Needed: 1,500 a year of the rod for an air-driven pallet stopper.

- Datum: the shoulder that the piston parts bear on. Heights count upward.
- Below it, piston parts with a 20 mm bore make a stack 14 mm thick, clamped by a 3 mm washer and an M16 × 1.5 locking nut 19.6 mm long.
- The running face is 50 f8, in a bronze bush and a lip seal. The seal is passed over the lower end.
- At 107 mm a steel head seats on the rod. It has an M36 × 1.5 thread 14.5 mm deep and is tightened to 300 N m.
- A shock absorber drops in from above: body 26.9 mm across and 88 mm long, under a 36 mm collar that bears on the rod's upper end. Its peak thrust is 4.3 kN.
- Side load: 3,000 N, 88 mm above the head's seat.
- Both threads must be tightened without gripping the running face. Air must not leak into the absorber's room.

The absorber decides the section. A 27 mm pocket, 89 mm deep, leaves a wall of over 11 mm in a 50 mm rod. The pocket is blind, so the piston's air cannot reach it.

Tightening needs something to hold, and a cross hole would cut the seal. I broach a 19 mm hexagon socket below the pocket instead. One key from above serves both threads and leaves the running face whole.

The M36 nose is thinnest at its thread relief: 33.8 mm outside, 27 mm inside, 325 mm². An estimated preload of 42 kN gives 129 MPa there, which C45 carries.

Below the shoulder a 20 mm shank, 13.5 mm long, centres the piston parts before the M16 thread begins. The lower edge tapers at 20° over 2 mm to lead through the lip seal.

The rod is turned and ground to 49.9 mm; hard chrome brings it up to 50 f8.

The model, in OpenSCAD:

```openscad
// Piston rod. Origin at the shoulder that the spacer bears on; that end leads through the rod seal. A key in the socket holds the rod for both threads.

$fn = 96;
eps = 0.01;

ROD_D = 50;
RUN_FIT = 0.04;  // off the shank that centres the piston parts
SLIP_FIT = 0.1;  // off the running face, as room for the chrome
EDGE = 0.5;
LEAD_L = 2;  // lead-in for seals
LEAD_R = LEAD_L * tan(20);
DRILL_POINT = 140;
M16_FINE = 16;
M36_FINE = 36;
RELIEF_W = 3;
RELIEF_DEPTH = 1.1;
TUBE_H = 130;
BIG_GROOVE_Z = 5.5;
BIG_RING_T = 3;
FLANGE_T = 24;
PLATE_H = 17.5;
PAD_T = 4;
PAD_SEAT_H = 2;
PISTON_H = 22;
SPACER_H = 6;
STUD_D = 20;
STUD_SHANK_L = 13.5;
STUD_L = 39.5;
NOSE_L = 15;
POCKET_DRILL_D = 25;
POCKET_CLEAR = 1;
// for an ISO 2936 hexagon key, under the pocket
ROD_KEY = 19;
ROD_KEY_H = 20;
ROD_KEY_DRILL_D = 19.5;
ROD_KEY_DRILL_H = 25;
HOLDER_GAP = 5;
SKIRT_H = 3;
PILOT_H = 5;
CASE_D = 27;
CASE_L = 88;
PLATE_Z = BIG_GROOVE_Z + BIG_RING_T;
LOWER_PAD_Z = PLATE_Z + PLATE_H - PAD_SEAT_H;
PISTON_Z = LOWER_PAD_Z + PAD_T;
SPACER_Z = PISTON_Z + PISTON_H;
ROD_Z = SPACER_Z + SPACER_H - PAD_SEAT_H;
FLANGE_TOP = TUBE_H + FLANGE_T;
HOLDER_Z = FLANGE_TOP + HOLDER_GAP;
NOSE_Z = HOLDER_Z - SKIRT_H + PILOT_H;
ROD_L = NOSE_Z - ROD_Z;
POCKET_L = CASE_L + POCKET_CLEAR;

r = (ROD_D - SLIP_FIT) / 2;  // the chrome brings it up to 50 f8
shank_r = (STUD_D - RUN_FIT) / 2;
top = ROD_L + NOSE_L;

// The height of a drill's point.
function drill_tip(d) = d / 2 / tan(DRILL_POINT / 2);

// The rod with its stud and nose, with a relief behind each thread.
module body() {
    stud_r = M16_FINE / 2;
    nose_r = M36_FINE / 2;
    rotate_extrude()
        polygon([
            [0, -STUD_L],
            [stud_r - RELIEF_DEPTH, -STUD_L],
            [stud_r, -STUD_L + RELIEF_DEPTH],
            [stud_r, -STUD_SHANK_L - RELIEF_W],
            [stud_r - RELIEF_DEPTH, -STUD_SHANK_L - RELIEF_W],
            [stud_r - RELIEF_DEPTH, -STUD_SHANK_L],
            [shank_r - EDGE, -STUD_SHANK_L],
            [shank_r, -STUD_SHANK_L + EDGE],
            [shank_r, 0],
            [r - LEAD_R, 0],
            [r, LEAD_L],
            [r, ROD_L - EDGE],
            [r - EDGE, ROD_L],
            [nose_r - RELIEF_DEPTH, ROD_L],
            [nose_r - RELIEF_DEPTH, ROD_L + RELIEF_W],
            [nose_r, ROD_L + RELIEF_W],
            [nose_r, top - RELIEF_DEPTH],
            [nose_r - RELIEF_DEPTH, top],
            [0, top]
        ]);
}

// The pocket and the key's drill hole, from z = 0 down, with a lead-in and the drills' points.
module stepped_hole() {
    drill_z = -POCKET_L - ROD_KEY_DRILL_H;
    rotate_extrude()
        polygon([
            [0, eps],
            [CASE_D / 2 + EDGE, eps],
            [CASE_D / 2 + EDGE, 0],
            [CASE_D / 2, -EDGE],
            [CASE_D / 2, -POCKET_L],
            [POCKET_DRILL_D / 2, -POCKET_L],
            [ROD_KEY_DRILL_D / 2, -POCKET_L - drill_tip(POCKET_DRILL_D) + drill_tip(ROD_KEY_DRILL_D)],
            [ROD_KEY_DRILL_D / 2, drill_z],
            [0, drill_z - drill_tip(ROD_KEY_DRILL_D)]
        ]);
}

// The room for a hexagon key, from z = 0 down.
module hex_socket(key, depth) {
    translate([0, 0, -depth])
        cylinder(r = key / 2 / cos(30), h = depth + eps, $fn = 6);
}

difference() {
    body();
    translate([0, 0, top])
        stepped_hole();
    translate([0, 0, top - POCKET_L])
        hex_socket(ROD_KEY, ROD_KEY_H);
}
```
